At the tip of a telescopic arm's innermost carbon tube, a piston holds the sliding guide and takes the end-stop load. Measured back from the tip, the tube is ground from 25 to 23 mm diameter over 31 mm; its 17 mm bore must stay open for a light beam. It slides inside a tube of 28 mm bore. A slit plastic guide ring, 27.8 mm outside, 1.5 mm thick and 24 mm long, must be held lengthwise and be replaceable from the tip. It carries up to 1.3 kN sideways. From behind, a buffer sleeve of 25 mm bore and 27 mm outside pushes towards the tip with up to 2.9 kN. The arm works in dust and oil mist, and 150 pistons are needed a year.

The buffer tries to push this piece off the tube, so the bond must hold it. A 23.2 mm bore leaves a 0.2 mm glue gap on the diameter. The full 31 mm length brings the stress down to 2,900/(π x 23 x 31) = 1.3 MPa.

It is turned in 7075-T6 and anodised, since the wall under the guide is only 0.8 mm. The heel is 4 mm long and 27.2 mm in diameter. That covers the buffer's whole face, at about 35 MPa, and still clears the surrounding bore by 0.4 mm all round.

The guide's seat is 24.8 mm in diameter and 24.1 mm long, which gives the ring 0.1 mm of end play. A lip 0.5 mm high holds it at the tip. The lip's chamfer opens the slit ring as it is pushed on, so replacing the guide leaves the bond alone.

The model, in build123d:

```python
"""Inner piston. The heel's rear face lies at z = 0, the tube's tip at z = 31."""

from build123d import *

LEAD = 0.5  # lead-in chamfer
BOND = 0.2  # glue gap, on the diameter
OUTER_D = 38
MIDDLE_D = 32
INNER_D = 25
TUBE_GAP = 1.5  # all round, between a tube and the next
END_STEP = 1
MOUTH_COLLARS = {  # by the tube that slides in it: outside, the end that it is bonded on, lap, groove as deep as DIN 472
    INNER_D: (MIDDLE_D, MIDDLE_D - 2 * END_STEP, 30, 0.7),
    MIDDLE_D: (41, OUTER_D, 13, 1),
}
SEAT_STEP = 0.5
PISTON_HEEL, PISTON_RING_L, PISTON_LIP, PISTON_PLAY = 4, 24, 3, 0.1
PISTON_WALL = 0.8
PISTON_BARB = 0.5
PISTON_CLEAR = 0.4
UP = (Align.CENTER, Align.CENTER, Align.MIN)
DOWN = (Align.CENTER, Align.CENTER, Align.MAX)
PISTON_L = PISTON_HEEL + PISTON_RING_L + PISTON_LIP


def mouth_sizes(d):
    """Bore of the tube that slides on one of diameter d, and bore and grooves of that tube's collar."""
    inside = d + 2 * TUBE_GAP
    return inside, inside + 2 * SEAT_STEP, inside + 2 * (SEAT_STEP + MOUTH_COLLARS[d][3])


def piston_sizes(d):
    """Bore, groove, lip and heel of the piston on a tube of diameter d."""
    inside = d - 2 * END_STEP + BOND
    groove = inside + 2 * PISTON_WALL
    return inside, groove, groove + 2 * PISTON_BARB, mouth_sizes(d)[0] - 2 * PISTON_CLEAR


d = INNER_D

inside, groove, lip, heel = piston_sizes(d)
with BuildPart() as body:
    Cylinder(groove / 2, PISTON_L, align=UP)
    Cylinder(heel / 2, PISTON_HEEL, align=UP)
    with Locations((0, 0, PISTON_L)):
        Cylinder(lip / 2, PISTON_LIP - PISTON_PLAY, align=DOWN)
    chamfer(body.edges().sort_by(Axis.Z)[-1], LEAD)
    Hole(inside / 2)

result = body.part
```
